Front support of a 12 V gearmotor in a lead screw drive.

- Datum: the gearbox's front face, x = 0, forward positive.
- Gearbox 25 mm across behind the face. In the face are two M3 threads, 17 mm apart on a vertical line, in a plate 4.5 mm thick with gears behind it.
- A boss, 7 mm across, stands out 2.5 mm. A 9 mm sleeve turns on the shaft from x = 4.5 onward.
- Axis 25 mm above a flat 2 mm floor, drilled to suit and reached from below, and 15.5 mm from an upright wall.
- Torque up to 340 N mm either way. No thrust.
- The motor goes in from behind.
- Quantity: one a year.

The support has to centre the gearbox and take its torque. I print it in PETG, then machine a recess 25.05 mm across and 5 mm deep for the gearbox, and face its floor, so that bore and seat are square to each other.

The recess floor is 2.4 mm thick. An M3 x 6 screw then enters the face plate by 3.6 mm of its 4.5 mm and stays clear of the gears. Two screws 17 mm apart carry 340/17 = 20 N each. A 10 mm hole clears the boss by 1.5 mm all round and leaves the screw heads fully on the floor. The upright ends at x = 2.4, so the sleeve turns 2.1 mm ahead of it.

At 31 mm wide, the body lies against the wall and sets the axis sideways. The foot points forward, away from the gearbox, 8 mm long, with two threaded inserts for M3 screws from below.

The model, in OpenSCAD:

```openscad
// Motor bracket. The gearbox is piloted in a recess and screwed to its floor (25D face).

$fn = 96;

LEAD_IN = 0.5;  // chamfer on seats and bores
M3_CLEAR = 3.4;
INSERT_D = 4;
INSERT_L = 5.7;
BASE_T = 2;
WALL_Y = 15.5;  // inner face of the upright leg
AXIS_Z = 27;
BRACKET_W = 2 * WALL_Y;
MOTOR_BRACKET_T = 7.4;
BRACKET_DROP = AXIS_Z - BASE_T;
BRACKET_TOP = 21.5;
MOTOR_CORNER_R = 7;
BRACKET_EDGE_R = 2.2;
HEEL_R = 5;
ROOT_R = 1;
TOE_R = 2.5;
FOOT_L = 8;
FOOT_H = 7.5;
HOLE_FROM_TOE = 4;
FOOT_HOLE_Y = 8;
FRONT_X = 51;
SNUG_FIT = 0.05;  // play of the gearbox in its recess
SLEEVE_CLEAR_D = 10;
MOTOR_L = 31;
GEARBOX_D = 25;
GEARBOX_L = 25;
FACE_X = MOTOR_L + GEARBOX_L;
FACE_HOLES = 17;

eps = 0.01;
step = 360 / $fn;
edge_x = BRACKET_W / 2 - BRACKET_EDGE_R;  // centre of the rounding along the sides

// A disc with rounded rims, for the top corners of the upright.
module corner_disc(thickness, r) {
    rotate_extrude()
        hull() {
            square([r - BRACKET_EDGE_R, thickness]);
            for (z = [BRACKET_EDGE_R, thickness - BRACKET_EDGE_R])
                translate([r - BRACKET_EDGE_R, z]) circle(BRACKET_EDGE_R);
        }
}

module upright(thickness, top, corner_r, sole) {
    hull() {
        for (x = [-1, 1])
            translate([x * (BRACKET_W / 2 - corner_r), top - corner_r, 0])
                corner_disc(thickness, corner_r);
        translate([0, sole + FOOT_H, 0])
            rotate([90, 0, 0])
                linear_extrude(FOOT_H - HEEL_R)
                    hull()
                        for (x = [-edge_x, edge_x], z = [BRACKET_EDGE_R, thickness - BRACKET_EDGE_R])
                            translate([x, z]) circle(BRACKET_EDGE_R);
    }
}

// Side view of the foot as (z, y), drawn in by inset.
module foot_side(sole, toe, inset) {
    polygon(concat(
        [for (a = [180 : step : 270])
            [HEEL_R, sole + HEEL_R] + (HEEL_R - inset) * [cos(a), sin(a)]],
        [[toe - inset, sole + inset]],
        [for (a = [0 : step : 90])
            [toe - TOE_R, sole + FOOT_H - TOE_R] + (TOE_R - inset) * [cos(a), sin(a)]],
        [[inset, sole + FOOT_H - inset]]
    ));
}

// The foot grows wider as its side view shrinks, which rounds the side edges.
module foot_block(sole, toe) {
    rotate([0, -90, 0])
        hull()
            for (a = [0 : step : 90])
                linear_extrude(2 * (edge_x + BRACKET_EDGE_R * sin(a)), center = true)
                    foot_side(sole, toe, BRACKET_EDGE_R * (1 - cos(a)));
}

// Fillet between foot and upright, flared at its ends to follow the rounded edges.
module root_fillet(thickness, sole) {
    r = ROOT_R + BRACKET_EDGE_R;
    translate([0, sole + FOOT_H + ROOT_R, thickness + ROOT_R])
        difference() {
            translate([-BRACKET_W / 2, -r, -r]) cube([BRACKET_W, r, r]);
            rotate([0, -90, 0])
                rotate_extrude()
                    difference() {
                        translate([0, -BRACKET_W / 2 - eps]) square([r, BRACKET_W + 2 * eps]);
                        hull()
                            for (y = [-edge_x, edge_x])
                                translate([r, y]) circle(BRACKET_EDGE_R);
                    }
        }
}

// An upright with its foot and two insert holes. The shaft axis is z, the flat back is z = 0 and y is up.
module bracket_body(thickness, top, corner_r, foot = FOOT_L) {
    sole = -BRACKET_DROP;
    toe = thickness + foot;
    difference() {
        union() {
            upright(thickness, top, corner_r, sole);
            foot_block(sole, toe);
            root_fillet(thickness, sole);
        }
        for (x = [-FOOT_HOLE_Y, FOOT_HOLE_Y])
            translate([x, sole, toe - HOLE_FROM_TOE])
                rotate([-90, 0, 0]) {
                    translate([0, 0, -eps]) cylinder(d = INSERT_D, h = INSERT_L + 1 + eps);
                    cylinder(d = M3_CLEAR, h = FOOT_H + ROOT_R);
                }
    }
}

bore = (GEARBOX_D + SNUG_FIT) / 2;
depth = FACE_X - FRONT_X;
boss = SLEEVE_CLEAR_D / 2;

difference() {
    bracket_body(MOTOR_BRACKET_T, BRACKET_TOP, MOTOR_CORNER_R);
    rotate_extrude()
        polygon([
            [0, -eps], [bore + LEAD_IN, -eps], [bore + LEAD_IN, 0], [bore, LEAD_IN], [bore, depth],
            [boss, depth], [boss, MOTOR_BRACKET_T + eps], [0, MOTOR_BRACKET_T + eps]
        ]);
    for (y = [-FACE_HOLES / 2, FACE_HOLES / 2])
        translate([0, y, -eps]) cylinder(d = M3_CLEAR, h = MOTOR_BRACKET_T + 2 * eps);
}
```
